A toy car's axle carries two wheels and one gear. Distances are from its middle.
- Bearings: plastic bores of 2.15 mm, from 17.1 to 19.6 mm on each side.
- Wheels: moulded ABS hubs with 1.97 mm blind bores, from 23.25 to 33.25 mm on each side. They are pressed on last, must turn with the axle, and must stay on under a pull of 67 N.
- Gear: acetal, from -4.85 mm to beyond the middle. Its bore is 2.33 mm as far as the middle, then narrows to 2.15 mm within 0.1 mm. It goes on over one end, must stop in the right place, and must not slip at 0.1 N m.
- A child leaning on the toy puts 35 N on each wheel, 30.25 mm out.
- 400,000 a year, two per toy, at a toy's price.

Bending decides the wire. From wheel to mid-bearing is 11.9 mm, so 35 N gives 417 N mm, or 530 MPa in a 2 mm round. Soft C45 would stay bent; hard-drawn C45 wire has the strength.

The gear needs a larger seat, yet has to pass over the end. Turning the whole axle down from thicker stock would waste metal and time, so I upset a 5 mm length to 2.4 mm. That gives 0.07 mm of interference, a knurl carries the torque, and the seat's chamfer stops the gear's step.

Each end has a straight knurl from 23.5 to 27.5 mm, which turns the hub. A straight knurl does little against a pull, so two ring grooves follow at 29 and 31.3 mm, 0.8 mm wide and 1.65 mm across at the bottom, for the ABS to settle into. They add little: the ABS springs back by no more than the interference, 0.015 mm a side, so its two ledges measure 0.19 mm² and hold about 8 N at 45 MPa. The press fit must do the rest. The hub's 4.2 mm boss squeezes the wire with about 17 MPa over 51 mm², which at a friction of 0.2 holds 170 N when new, and about 85 N once the ABS has relaxed by half. That is enough for 67 N, but with 0.02 mm of interference instead of 0.03 mm it would not be. So 1.97 mm must be the bore's upper limit and 2 mm the wire's lower one. The pull is still to be tested, on aged hubs too. The length is 66.5 mm, so the tips meet the floors of the bores.

CAD program (CadQuery, mm):

```python
"""Axle."""

import cadquery as cq

TYRE_W = 8.5
OVER_TYRES = 69
WHEEL_Y = (OVER_TYRES - TYRE_W) / 2
HUB_FLOOR = 3
AXLE_D, AXLE_L = 2, 2 * (WHEEL_Y + HUB_FLOOR)
AXLE_GROOVES, GROOVE_D, GROOVE_W = (29, 31.3), 1.65, 0.8
ROW_Y = -4.85
ROW_FACE = 5
ROW_END = ROW_Y + ROW_FACE
GEAR_SEAT_D = 2.4


def turned(profile):
    return cq.Workplane("XZ").polyline(profile).close().revolve(360, (0, 0, 0), (0, 1, 0))


def shaft_profile(d, length, point):
    """The (r, z) of a pointed wire, from end to end."""
    return [(0, -length / 2), (d / 2 - point, -length / 2), (d / 2, point - length / 2), (d / 2, length / 2 - point), (d / 2 - point, length / 2), (0, length / 2)]


SEAT_CHAMFER = (GEAR_SEAT_D - AXLE_D) / 2
PLAIN_AXLE = shaft_profile(AXLE_D, AXLE_L, 0.3)
AXLE_PROFILE = PLAIN_AXLE[:3] + [(AXLE_D / 2, ROW_Y), (GEAR_SEAT_D / 2, ROW_Y + SEAT_CHAMFER), (GEAR_SEAT_D / 2, ROW_END - SEAT_CHAMFER), (AXLE_D / 2, ROW_END)] + PLAIN_AXLE[3:]

# Hard-drawn wire with an upset seat for the gear. Straight knurls turn the gear and the hubs. The press fit keeps the hubs on, and ring grooves add a little. The knurls are drawn plain
grooves = (
    cq.Workplane("XZ")
    .pushPoints([(AXLE_D / 2, side * y) for y in AXLE_GROOVES for side in (1, -1)])
    .rect(AXLE_D - GROOVE_D, GROOVE_W)
    .revolve(360, (0, 0, 0), (0, 1, 0))
)

result = turned(AXLE_PROFILE).cut(grooves)
```
